If a user's arm slips out of a spring-balanced arm support, a small damper checks the lever, and this pin anchors the damper's tail to the frame. The frame offers an aluminium ear 3.8 mm thick with a 4 mm hole. Measured from the ear's inner face, the damper's eye is centred at 2.2 mm; it is 4 mm wide with a 5.1 mm bore, must swing freely, and has to come off for service. A coil spring leaves room for only 9 mm from that face. The eye pushes square to the pin with up to 800 N as the damper's valve shuts. Conditions are indoor and lightly greased; 200 are needed a year.

This is a short cantilever. At the ear's face the moment is 800 N x 2.2 mm = 1.76 N m, and on a 4 mm spigot that makes about 275 MPa. Plain mild steel yields at about 235 MPa, so I choose 42CrMo4 bar, which in its tempered state has more than twice that strength.

The spigot is turned to 4.025 mm for a press fit and is 3.7 mm long, so it ends just inside the ear. A 5 mm shank forms a shoulder against the ear and carries the eye. A groove with a 3.2 mm root takes a standard clip 4.4 mm from the shoulder, which gives the eye 0.2 mm of play on each side. With 1.3 mm of stub beyond the groove the pin reaches 6.4 mm from the ear, clear of the spring. All of it is turned from bar and blackened.

CAD program (OpenSCAD, mm):

```openscad
// Damper pin, along z: the ear's inner face is at z = 18.2, with the spigot above it and the damper's eye below, centred at z = 16.

$fn = 96;

SLIM_PRESS = 0.025;
FREE = 0.2;
FRAME_Y = 16;
FRAME_T = 6;
CRANK_PIN_D = 5;
DAMPER_Y = 16;
DAMPER_EYE_W = 4;
DAMPER_SPIGOT = 4;
PIN_GROOVE = [3.2, 0.7];
PIN_STUB = 1.3;

DAMPER_ROOM = [DAMPER_Y - DAMPER_EYE_W / 2 - FREE, DAMPER_Y + DAMPER_EYE_W / 2 + FREE];  // the faces that its eyes lie between
FRAME_OUT = FRAME_Y + FRAME_T;

module damper_pin() {  // groove for a DIN 6799 3.2 clip
    r = CRANK_PIN_D / 2;
    tight = (DAMPER_SPIGOT + SLIM_PRESS) / 2;
    root = PIN_GROOVE[0];
    width = PIN_GROOVE[1];
    clip = DAMPER_ROOM[0];
    shoulder = DAMPER_ROOM[1];
    tip = FRAME_OUT - 0.1;
    end = clip - width - PIN_STUB;

    rotate_extrude()
        polygon([
            [0, end], [r - 0.3, end], [r, end + 0.3],
            [r, clip - width], [root / 2, clip - width], [root / 2, clip], [r, clip],
            [r, shoulder], [tight, shoulder],
            [tight, tip - 0.3], [tight - 0.3, tip], [0, tip]
        ]);
}

damper_pin();
```
